- Holds a small plastic-housed transformer on a flat mounting plate; one is plugged into each of two opposite faces.
- Datum: the plate's surface and the housing's face, which stands square to it.
- The housing offers a slot parallel to the plate: 15 mm wide, 11 mm deep, from 2.5 to 3.7 mm above the plate, with 0.1 mm friction ribs. Its mouth flares toward the plate at 55 degrees over the last 1.2 mm.
- An M5 screw, already started in the plate, fixes it. The underside must be level with the housing's base.
- Worst load: 77 N lifting the housing at its face.
- It may stand out 20 mm from the face.
- Fitters pull it out and replug it by hand. Indoor panel air.
- 60,000 a year.

The slot wants a flat tongue and the plate wants a flat sole 2.5 mm lower, so the foot is a strip with a double bend: DC01 steel, 1.2 mm thick and 15 mm wide, from a progressive die and zinc plated.

The tongue is 11 mm long and reaches the slot's floor. The first bend begins 1.4 mm inside the mouth and leaves at 55 degrees, along the flare, so the offset is finished just outside the housing. The inside radius is 1 mm, close to the thickness.

The screw slot is 5.5 mm wide and open to one side, so the foot slides under a screw that is already started. Its centre is 10 mm from the face. From the edge of the screw head to the housing remain about 5.75 mm: 77 x 5.75 / 3.6 = about 120 MPa in the full section, to be confirmed by a pull test.

The foot is made in two hands, 30,000 a year of each. Two like feet on opposite faces have their slots open to opposite sides, so the housing slides under one started screw only, and the other has to be put in once the housing is in place. So half the feet are mirror images, with the same 5.5 mm slot, 10 mm from the face, open to the other edge; each housing takes one of each and slides sideways under both screws. Only the slot differs, so one die makes both hands, with a slot punch for each edge. The model draws one hand with HAND at 1 and the other with HAND at -1.

It stands out 16.5 mm. Chamfers of 1.2 mm on the corners help the tongue into the slot.

The model, in OpenSCAD:

```openscad
// Foot. Stands on the tip of its tongue; the sole looks toward +x.

$fn = 96;

FOOT_W = 15;
FOOT_T = 1.2;
FOOT_OUT = 16.5;
FOOT_CHAMFER = 1.2;
OFFSET = 2.5;
OFFSET_ANGLE = 55;
FOOT_R = 1;
KNEE_IN = 0.6;
TONGUE_L = 11;
FIXING_W = 5.5;  // open slot for an M5 screw, ISO 273
FIXING_OUT = 10;
HAND = 1;  // edge that the slot opens to; -1 draws the mirror image, and each housing takes one of each
eps = 0.01;

knee = TONGUE_L - KNEE_IN;
middle = FOOT_T / 2;
heel = knee + OFFSET / tan(OFFSET_ANGLE);
top = TONGUE_L + FOOT_OUT;

bend_r = FOOT_R + middle;                     // along the middle of the sheet
bend_l = bend_r * tan(OFFSET_ANGLE / 2);      // from corner to start of bend
bend_steps = 24;

function arc(c, r, from, to) = [
    for (i = [0 : bend_steps])
        let (a = from + (to - from) * i / bend_steps)
            c + r * [cos(a), sin(a)]
];

// One skin of the sheet, from tongue to sole, d to the left of its middle
function skin(d) = concat(
    [[middle - d, 0]],
    arc([middle + bend_r, knee - bend_l], bend_r + d, 180, 180 - OFFSET_ANGLE),
    arc([middle + OFFSET - bend_r, heel + bend_l], bend_r - d, -OFFSET_ANGLE, 0),
    [[middle + OFFSET - d, top]]
);

module profile() {
    left = skin(middle);
    right = skin(-middle);
    polygon(concat(left, [for (i = [len(right) - 1 : -1 : 0]) right[i]]));
}

module corner_cutters() {
    side = FOOT_CHAMFER * sqrt(2);
    for (y = [-FOOT_W / 2, FOOT_W / 2], z = [0, top])
        translate([0, y, z])
            rotate([45, 0, 0])
                cube([2 * (OFFSET + FOOT_T + eps), side, side], center = true);
}

module fixing_slot() {
    translate([-eps, 0, TONGUE_L + FIXING_OUT])
        rotate([90, 0, 90])
            linear_extrude(OFFSET + FOOT_T + 2 * eps)
                hull()
                    for (y = [0, HAND * FOOT_W])
                        translate([y, 0])
                            circle(d = FIXING_W);
}

difference() {
    rotate([90, 0, 0])
        linear_extrude(FOOT_W, center = true)
            profile();
    corner_cutters();
    fixing_slot();
}
```
